A small teaching robot has a dark window in its chest, with a distance sensor behind it. We need the frame that fills the gap between window and chest and finishes the edge.

Measure from the centre of the opening and from the chest's front face.
- Chest wall: 2 mm thick. Its eight-sided opening has corners at (±8.2, 8.6), (±12, 4.6), (±12, -1.7) and (±5, -8.7), plus 0.1 mm all round.
- Window pane: same shape, 2.5 mm inside those lines at its front, widening with 1° of draft to 2.4 mm inside them at its flange; its front is 1.7 mm ahead of the chest's face.
- Window flange: 1.2 mm inside those lines, starting 3.4 mm behind the chest's face, with a 0.5 mm radius where it meets the pane. A board closes up behind it with 0.1 mm to spare.
- Plug-in modules leave 15 mm free to each side, 10 mm above and 11 mm below.
- Stand at most 1 mm ahead of the pane, to keep the sensor's view clear.
- Pupils' fingers will push on it.
- 5,000 a year.

The window and the board behind it can hold this frame, so it needs no screws or glue. It goes in from inside the chest. A flange 1.6 mm wide and 1.4 mm thick fills the space between the chest wall and the window's flange, and stops it from coming out at the front.

It is moulded in white ABS. All its walls run fore and aft, so a plain two-part mould makes it, with 1° of draft inside and out. The wall is about 2.3 mm thick, which leaves 0.1 mm of play to the pane.

The front stands 2.3 mm ahead of the chest. That is 0.6 mm beyond the pane, so a flat object laid across the frame doesn't rub the window, and it stays within the 1 mm allowed for the sensor.

A 0.3 mm chamfer round the rear edge of the hole leads the window in and makes room for most of the radius at the root of its flange. With the window centred, the chamfer's outer edge still meets that radius by 0.01 mm, which the 0.1 mm to spare in front of the board takes up.

CAD program (build123d, mm):

```python
"""Chest ring. Z runs up and -Y to the front; the chest's front face lies at Y = -36, and the centre of the opening at X = Z = 0."""

import math
from functools import cache
from build123d import *

WALL = 2
DRAFT = 2.5  # degrees, on the flange's edge; the walls have 1
LEAD_IN = 0.3
BAY_Y = -36
RING = [(8.2, 8.6), (12, 4.6), (12, -1.7), (5, -8.7)]
RING_W = 2.4
RING_PROUD = 2.3
FLANGE_W, FLANGE_T = 1.6, 1.4


def both(half):
    """A symmetric outline, or set of corners, from its +X half."""
    return [*half, *((-x, *rest) for x, *rest in reversed(half))]


def spot(axis, u, v, height):
    return Vector({"x": (height, u, v), "y": (u, height, v), "z": (u, v, height)}[axis])


def sides(points):
    return list(zip(points, [*points[1:], points[0]]))


def lean(height, angle=DRAFT):
    return abs(height) * math.tan(math.radians(angle))


def inset(outline, by):
    """The outline with its sides moved inward, all alike or each by its own amount."""
    turn = math.copysign(1, sum(a[0] * b[1] - a[1] * b[0] for a, b in sides(outline)))
    lines = []
    for (a, b), step in zip(sides(outline), by if isinstance(by, list) else [by] * len(outline)):
        nu, nv = turn * (a[1] - b[1]) / math.dist(a, b), turn * (b[0] - a[0]) / math.dist(a, b)
        lines.append((nu, nv, nu * a[0] + nv * a[1] + step))
    return [((c * e - f * b) / (a * e - d * b), (a * f - d * c) / (a * e - d * b)) for (a, b, c), (d, e, f) in zip([lines[-1], *lines], lines)]


def ring(outline, axis, height, by=0):
    return [spot(axis, u, v, height) for u, v in inset(outline, by)]


def closed(polygons):
    return Solid(Shell([Face(Wire.make_polygon(corners)) for corners in polygons]))


def tower(outline, axis, levels):
    """A flat-sided body through one outline at several levels (height, inset)."""
    rings = [ring(outline, axis, *level) for level in levels]
    return closed([rings[0], rings[-1], *([a, b, d, c] for low, high in zip(rings, rings[1:]) for (a, b), (c, d) in zip(sides(low), sides(high)))])


def prism(outline, axis, start, end, draft=DRAFT, true_at=None):
    """A drafted extrusion that narrows from start to end."""
    lead = 0 if true_at is None else lean(true_at - start, draft)
    return tower(outline, axis, [(start, -lead), (end, lean(end - start, draft) - lead)])


def cut(*solids):
    add(list(solids), mode=Mode.SUBTRACT)


RING_BACK = BAY_Y + WALL + FLANGE_T


@cache
def ring_skin():
    return prism(both(RING), "y", RING_BACK - 1, BAY_Y - RING_PROUD, 1, true_at=BAY_Y + WALL) + prism(inset(both(RING), -FLANGE_W), "y", RING_BACK, BAY_Y + WALL)


with BuildPart() as part:
    add(ring_skin())
    cut(prism(inset(both(RING), RING_W), "y", RING_BACK + 1, BAY_Y - RING_PROUD - 1, 1, true_at=BAY_Y - RING_PROUD))
    chamfer(part.faces().sort_by(Axis.Y)[-1].inner_wires()[0].edges(), LEAD_IN)  # leads the window in, and makes room for most of the radius at the root of its flange

result = part.part
```
